- Outer wall of a C-shaped pedestal on a coffee kiosk. It holds a cup tower up while a robot arm reaches in below for a cup.
- Datum: front left corner on the counter; x right, y back, z up.
- Tower: 330 × 364, centred at x 165, y 200, standing at z 372. With cups it weighs about 25 kg.
- Throat: a lining sheet, open to the left, is welded in flush. Its visible face runs at z 320 and z 20 and reaches back to x 312 with 147 mm corners; at x 110 it turns down to the counter.
- Also welded to it: a deck inside the top, a foot inside the bottom, and a strut behind at x 361, z 110 to 220.
- The counter ends at x 390.
- Customers see front and sides. Sixty a year.

A closed wall of 380 × 400 × 372 mm carries the tower. It is flush with the tower on the left and stops 10 mm short of the counter's edge on the right.

All the weight goes down the 68 mm spine that the throat leaves. Taking the wall alone, 25 kg × 9.81 × 0.206 m = 51 N m on about 5300 mm³ gives roughly 10 MPa, so 1.9 mm DC01 is ample. The lining turns the spine into a box and adds more.

The sheet is laser-cut, bent round four corners of 18 mm outside radius and closed by one butt weld. The seam lies at the back, in the spine, where customers don't see it and the wall has its full height. The throat's outline follows the lining's visible face, so the lining fits inside the wall and the edges can be welded and ground flush. Coating follows welding.

The part in OpenSCAD (millimetres):

```openscad
// Pedestal wall, drawn in the kiosk's coordinates: the brief's datum lies at x 410, y -372, z 825.

$fn = 360;

SKIN = 1.9;
BRAKE_R = 3;  // inside radius of the lining's bend down to the counter
SEAM = 0.3;  // root gap of a butt weld
DEPTH = 1200;
COUNTER_Z = 825;
PEDESTAL_X = [410, 790];
PEDESTAL_Y = [-372, 28];
PEDESTAL_TOP = 1197;
PEDESTAL_R = 18;
THROAT_AT = [572, 995];
THROAT_R = 150;
TOE_X = 520;
eps = 0.01;

THROAT_Z = [THROAT_AT[1] - THROAT_R, THROAT_AT[1] + THROAT_R];
THROAT_X = THROAT_AT[0] + THROAT_R;
THROAT_BEND = THROAT_R - 3;

module rounded_rectangle(x, y, r) {
    translate([x[0], y[0]])
        offset(r = r) offset(delta = -r)
            square([x[1] - x[0], y[1] - y[0]]);
}

// A wall round a rectangle, with its seam at the back.
module closed_wall(x, y, r, t) {
    middle = x[1] - 2 * r;
    difference() {
        rounded_rectangle(x, y, r);
        offset(delta = -t) rounded_rectangle(x, y, r);
        translate([middle - SEAM / 2, y[1] - t - eps])
            square([SEAM, t + 2 * eps]);
    }
}

// The throat's outline: x across, y up.
module throat() {
    toe_r = BRAKE_R + SKIN;
    offset(r = -toe_r) offset(delta = toe_r)
        offset(r = THROAT_BEND) offset(delta = -THROAT_BEND)
            polygon([
                [0, 0],
                [TOE_X, 0],
                [TOE_X, THROAT_Z[0]],
                [THROAT_X, THROAT_Z[0]],
                [THROAT_X, THROAT_Z[1]],
                [0, THROAT_Z[1]]
            ]);
}

difference() {
    translate([0, 0, COUNTER_Z])
        linear_extrude(height = PEDESTAL_TOP - COUNTER_Z)
            closed_wall(PEDESTAL_X, PEDESTAL_Y, PEDESTAL_R, SKIN);
    rotate([90, 0, 0])
        linear_extrude(height = 2 * DEPTH, center = true)
            throat();
}
```
